- Ground runner of a spraying drone; one on each side joins a front and a rear leg.
- Measured from its middle, the legs' split tees sit at ±147.3. Each grips 42 mm of a 20 mm round.
- A 4 mm peg in each tee enters the runner from the side, and the two pegs come from opposite sides.
- Rubber ferrules for a 20 mm round push 40 mm onto both ends, and only they touch the ground.
- The drone should stand on at least 400 mm from front to rear.
- A hard landing puts 195 N upwards on each ferrule.
- Mud, stones, farm chemicals. Crews replace bent ones in the field.
- Two per drone: 1,000 a year.

Tees and ferrules both want a plain 20 mm round, and a bent runner should be cheap to replace. So this is stock 6061-T6 tube with a 1 mm wall, sawn to length, drilled and anodised.

At 440 long it clears the 400 asked for. Each end stands 52 mm out from its tee, enough for the ferrule's 40 mm with some to spare. With 195 N at the very end, the tube sees 195 × 52 / 270 = 38 MPa at the tee's edge, so a thicker wall would only add weight. The runner weighs about 71 g.

Two holes of 4.2 take the pegs, which stop the tees from creeping along the tube. I drill them through both walls. The pegs come from opposite sides, and this way the tube fits either side of the drone and either way round.

The model, in CadQuery:

```python
"""Skid. The tube runs along z from one end at z = 0; its middle, from which the brief measures, is at z = 220."""

import math
import cadquery as cq

ARM_Z = 413  # arm plane over the floor
BOLT_PLAY = 0.2
LEG_D, LEG_WALL = 20, 1
LOWER_T = 3
BLOCK_H = 40
LOWER_TOP = ARM_Z - BLOCK_H / 2
LOWER_Z = LOWER_TOP - LOWER_T
PEG_D = 4
LEG_Y = 56
LEG_TILT = 23
LEG_WAY = 35
SKID_Z = 15
SKID_L = 440
LEG_RISE = math.cos(math.radians(LEG_TILT))
FOOT_S = (LOWER_Z - SKID_Z) / LEG_RISE
LEG_ALONG = math.sin(math.radians(LEG_TILT)) * math.sin(math.radians(LEG_WAY))

SKID_PEGS = [SKID_L / 2 + side * (LEG_Y + FOOT_S * LEG_ALONG) for side in (-1, 1)]
d = LEG_D
wall = LEG_WALL
length = SKID_L
bolts = SKID_PEGS
bolt = PEG_D

tube = cq.Workplane("XY").circle(d / 2).circle(d / 2 - wall).extrude(length)
holes = (
    cq.Workplane("XZ")
    .pushPoints([(0, s) for s in bolts])
    .circle((bolt + BOLT_PLAY) / 2)
    .extrude(d, both=True)
)

result = tube.cut(holes)
```
